Fog rises through a robot's chimney into a small head, and this is the head's lower half. The datum is the centre of the chimney's top face. The chimney is 118 × 80 mm outside, with M5 threads at (±51, ±32). A polypropylene pipe, 46 mm inside, hangs in its middle, is carried by this part, and must take condensed drops back down. The lid above meets it 30 mm up, on an outline of 186 × 148 mm, with a lip that reaches 1.8 mm down inside. The lid has M3 threads at (±37, ±59), 26 mm up, for screws that should not show from above. Disinfectant fog fills the head, and staff wipe and knock it. Yearly need: 150.

The pipe is to be carried without leaks, so the bowl is polypropylene, and the pipe is welded over a 45.6 mm spigot, 18 mm long. Drops run down the sloping walls to the floor, and go back through the spigot. A level floor would keep a puddle of about 9 ml for each millimetre of depth, so its upper face falls toward the spigot by 2 degrees, from 4.2 mm thick at the corners to 2.5 mm at the spigot. The chimney's screws have level seats in it, 11 mm wide and 4.5 mm thick.

Vacuum forming cannot give spigot, screw wells and a stepped rim in one piece. The part is small, so a two-part injection mould without slides is bearable even for 150 a year. Everything releases along one axis: spigot and wells taper by 1 degree, and the mould parts at the widest line, 28 mm up. Most walls are about 2.5 mm, so that they cool evenly. The floor's corners and seats are thicker, and cool about three times as long, since the time grows with the square of the thickness; at 150 a year that costs little.

The foot is 121 × 83 mm and covers the chimney's edge by 1.5 mm. Its floor has four 5.5 mm holes for the chimney's screws. They lie in the wet, so each screw gets a sealing washer, 10 mm wide, under its head.

The lid's screws go up wells about 7 mm wide at the mouth and 6.4 mm at the screw's head, which open underneath, beside the chimney, where they are reached but hardly seen. A rebate inside the rim takes the lid's lip, and hides the joint.

The model, in CadQuery:

```python
"""Head bowl. The pipe is welded over its spigot, so that drops run back."""

import math
import cadquery as cq

CLEAR = {3: 3.4, 4: 4.5, 5: 5.5, 6: 6.6, 8: 9}  # clearance holes
CHIMNEY_PORTS = (102, 64)
HEAD_Z = 1352
HEAD_SEAM = 1382
BOWL_ROWS = ((HEAD_Z, 121, 83, 11), (1366, 180, 142, 36), (HEAD_SEAM - 2, 188, 150, 40), (HEAD_SEAM, 187, 149, 39.5))
HEAD_SCREWS, HEAD_WALL, HEAD_LAP, HEAD_BOSS_Z = (74, 118), 2.5, 1.3, 1378
SPIGOT_D = 45.6
SPIGOT_L = 18
FLOOR_FALL, FLOOR_EYE = 2, 1.8  # degrees; the height at which the floor's slopes would meet on the axis
SCREW_SEAT = (11.2, 4.5)  # diameter at the root, and height
SIDES = (1, -1)


def grid(across, along, x=0, y=0):
    """The four corners of a hole pattern."""
    return [(x + i * across / 2, y + j * along / 2) for j in SIDES for i in SIDES]


def rounded(z, width, depth, radius):
    return cq.Sketch().rect(width, depth).vertices().fillet(radius).moved(cq.Location((0, 0, z)))


def holes(d, places, depth):
    """Round holes of diameter d, up from the bowl's foot."""
    return cq.Workplane("XY").pushPoints(places).circle(d / 2).extrude(depth)


def head_body(rows, soft=(), radius=HEAD_WALL + 1):
    """Lofted through rows; the edges of the rows numbered in soft are rounded."""
    outlines = [rounded(z - HEAD_Z, *sizes) for z, *sizes in rows]
    solid = cq.Workplane("XY").placeSketch(*outlines).loft(ruled=True)
    for k in soft:
        z = rows[k][0] - HEAD_Z
        solid = solid.edges(cq.selectors.BoxSelector((-100, -100, z - 0.01), (100, 100, z + 0.01))).fillet(radius)
    return solid


def less(row, by, rise=0):
    z, width, depth, radius = row
    return z + rise, width - 2 * by, depth - 2 * by, radius - by


def drafted(d, z0, z1, places, taper=1):
    """Round bosses or core pins of diameter d at z0, which narrow toward z1."""
    length = abs(z1 - z0)
    pin = cq.Solid.makeCone(
        d / 2,
        d / 2 - length * math.tan(math.radians(taper)),
        length,
        cq.Vector(0, 0, z0),
        cq.Vector(0, 0, z1 - z0),
    )
    return cq.Workplane("XY").pushPoints(places).eachpoint(pin)


def bowl_floor():
    """Falls toward the spigot, with a level seat for each of the chimney's screws."""
    reach = 80  # past the floor's corners
    return (
        cq.Workplane("XZ")
        .polyline([(0, 0), (reach, 0), (reach, FLOOR_EYE + reach * math.tan(math.radians(FLOOR_FALL))), (0, FLOOR_EYE)])
        .close()
        .revolve(360, (0, 0, 0), (0, 1, 0))
        .union(drafted(SCREW_SEAT[0], 0, SCREW_SEAT[1], grid(*CHIMNEY_PORTS)))
    )


def bowl_hollow():
    foot, waist, belt, _ = BOWL_ROWS
    return (
        head_body([less(foot, -0.5, HEAD_WALL), less(waist, 2.2, 2.1), less(belt, HEAD_WALL)], (0, 1), 1.5)
        .cut(bowl_floor())
        .union(drafted(SPIGOT_D - 2 * HEAD_WALL, HEAD_WALL + 1, -SPIGOT_L, [(0, 0)]))  # from above the floor, so that no lip holds drops back
    )


def bowl_wells():
    """The head's screws go up these."""
    return drafted(7.2, 0, HEAD_BOSS_Z - HEAD_Z - HEAD_WALL, grid(*HEAD_SCREWS))


belt, rim = BOWL_ROWS[2:]
boss = HEAD_BOSS_Z - HEAD_Z
bowl = (
    head_body(BOWL_ROWS, (1,))
    .union(drafted(SPIGOT_D, 0, -SPIGOT_L, [(0, 0)]))
    .cut(bowl_hollow())
    .cut(head_body([(belt[0], *less(rim, HEAD_LAP)[1:]), less(rim, HEAD_LAP - 0.1)]))  # rebate for the lid's lip
    .union(head_body(BOWL_ROWS).intersect(drafted(11.4, 0, boss, grid(*HEAD_SCREWS))))
    .cut(bowl_wells())
    .cut(holes(CLEAR[5], grid(*CHIMNEY_PORTS), SCREW_SEAT[1]))
    .cut(holes(CLEAR[3], grid(*HEAD_SCREWS), boss))
)

result = bowl
```
